- Bottom of a sealed, outdoor cleaning robot; 200 a year.
- Datum: middle of its upper face, x along, y across. Glass lies 25 mm below; 40 mm steps must pass under both ends.
- Side plates, 6.35 thick, outer faces at y = ±235: lower edges level to x = ±303, rising to z = 21 at ±324, then level. M3 threads at x = ±58, ±174, ±290, y = ±231.8.
- Partition: M4 threads at x = 8.5, y = 0, ±170.
- End walls: M4 threads at x = ±338.5, z = 21, y = 0, ±170; their x scatters by ±1.
- M4 supports for equipment at (-226 and -22, ±190), (128 and 164, -137 and 97), (50 and 242, 128).
- Battery, 6 kg, 190 x 200, centred at (146, -20); bumps of 3 g.

The floor has to follow the side plates' lower edge, seal against it and carry the battery. One 1.9 mm sheet of 5052 does this, laser-cut and bent at 45 degrees twice at each end. The raised ends leave 44 mm over the glass, and 42 mm under the 2.2 mm heads of their M4 screws, enough for a 40 mm step with 2 mm to spare.

Taken as a strip held only at the sides, the battery bends it with 59 x (457/4 - 200/8) = 5.3 N m. On a width of 295 mm that is 30 MPa, or 90 at 3 g, against a yield of about 190. The partition and the ramp's fold stiffen the other two edges, so it sags far less than such a strip.

It is 474 mm wide, so it reaches 2 mm past each side plate. The end walls' holes are slots with 2 mm of travel, which takes up their scatter. Ten holes take pressed-in standoffs. The outline is broken by 0.3 mm, because hands meet it.

The part in build123d (millimetres):

```python
"""Floor."""

from build123d import *

SHEET = 1.9
PLATE = 6.35
CLEAR = {3: 3.4, 4: 4.5, 5: 5.5, 6: 6.6, 8: 9}
STANDOFF_D = {3: 4.2, 4: 7.1}
EDGE_BREAK = 0.3  # on cut edges that a hand meets
FOLD_SLOT = 2  # the travel of a slot that takes up the scatter of folds
SIDE_Y = 235
FLOOR_Z = 25
WALL_X, PARTITION_X, LIP, LIP_HOLE = 324, -6, 22, 14.5
LIP_X = WALL_X + LIP_HOLE
LIPS = (-LIP_X, PARTITION_X + LIP_HOLE, LIP_X)
NOSE_Z = 46  # the floor rises at both ends, so that a 40 mm step meets the tracks first
RAMP_X = WALL_X - (NOSE_Z - FLOOR_Z)
FLOOR_X, FLOOR_Y = WALL_X + LIP, 237
LIP_SCREW_Y = (-170, 0, 170)
FLOOR_SCREW_X, FLOOR_SCREW_Y = range(-290, 291, 116), SIDE_Y - PLATE / 2
HATCH_X = 146
TRAY_X = -124
TRAY_HOLES = (204, 380)
BATTERY_AT = (HATCH_X, -20)
STRAP_HOLES = (36, 234)
PANEL_Y = 128
PANEL_L = 160
PANEL_FOOT = 24
PANEL_SCREWS = [(HATCH_X + s * (PANEL_L / 2 + PANEL_FOOT - 8), PANEL_Y) for s in (-1, 1)]
CUT = Mode.SUBTRACT


def grid(size, middle=(0, 0)):
    return [(middle[0] + i * size[0] / 2, middle[1] + j * size[1] / 2) for i in (-1, 1) for j in (-1, 1)]


def rounded(corners, plane=Plane.XY):
    """An outline through corners (x, y, radius)."""
    with BuildSketch(plane) as sketch:
        Polygon(*[c[:2] for c in corners], align=None)
        for x, y, r in corners:
            if r:
                fillet(sketch.vertices().sort_by_distance((x, y, 0))[0], r)
    return sketch.sketch


def folded(points, t, plane, r=None):
    """The section of a sheet that lies to the left of a polyline, bent with the inside radius r."""
    r, ways = r or t, [(Vector(b) - Vector(a)).normalized() for a, b in zip(points, points[1:])]
    near, far = [], []
    for p, u, v in zip(points, ways[:1] + ways, ways + ways[-1:]):
        q, turn = Vector(p) + Vector(-u.Y - v.Y, u.X + v.X) * (t / (1 + u.dot(v))), u.cross(v).Z
        radii = (0, 0) if abs(turn) < 1e-6 else (r + t, r) if turn > 0 else (r, r + t)
        near.append((*p, radii[0]))
        far.append((q.X, q.Y, radii[1]))
    return rounded(near + far[::-1], plane)


def cut_edges(part, t):
    """The outline of a folded sheet without holes, on both its faces: the edges of its narrow faces that don't cross the thickness."""
    rim = [face for face in part.faces() if any(abs(edge.length - t) < 1e-4 for edge in face.edges())]
    return [edge for face in rim for edge in face.edges() if abs(edge.length - t) > 1e-4]


def floor_standoffs():
    return grid(TRAY_HOLES, (TRAY_X, 0)) + grid(STRAP_HOLES, BATTERY_AT) + PANEL_SCREWS


brushed = True

half = [(FLOOR_X, NOSE_Z - FLOOR_Z), (WALL_X, NOSE_Z - FLOOR_Z), (RAMP_X, 0)]
with BuildPart() as floor:
    extrude(folded(half + [(-x, z) for x, z in half[::-1]], SHEET, Plane.XZ), FLOOR_Y, both=True)
    fillet(floor.edges().filter_by(Axis.Z).filter_by(lambda e: abs(e.center().X) > LIP_X), 3)
    if brushed:
        chamfer(cut_edges(floor.part, SHEET), EDGE_BREAK)
    for d, spots in (
        (CLEAR[3], [(x, s * FLOOR_SCREW_Y) for x in FLOOR_SCREW_X for s in (-1, 1)]),
        (CLEAR[4], [(LIPS[1], y) for y in LIP_SCREW_Y]),
        (STANDOFF_D[4], floor_standoffs()),
    ):
        with Locations(*spots):
            Hole(d / 2)
    with BuildSketch():  # the end walls follow the side plates, and are screwed to the floor last
        with Locations(*[(x, y) for x in (-LIP_X, LIP_X) for y in LIP_SCREW_Y]):
            SlotCenterToCenter(FOLD_SLOT, CLEAR[4])
    extrude(amount=NOSE_Z - FLOOR_Z, mode=CUT)

result = floor.part
```
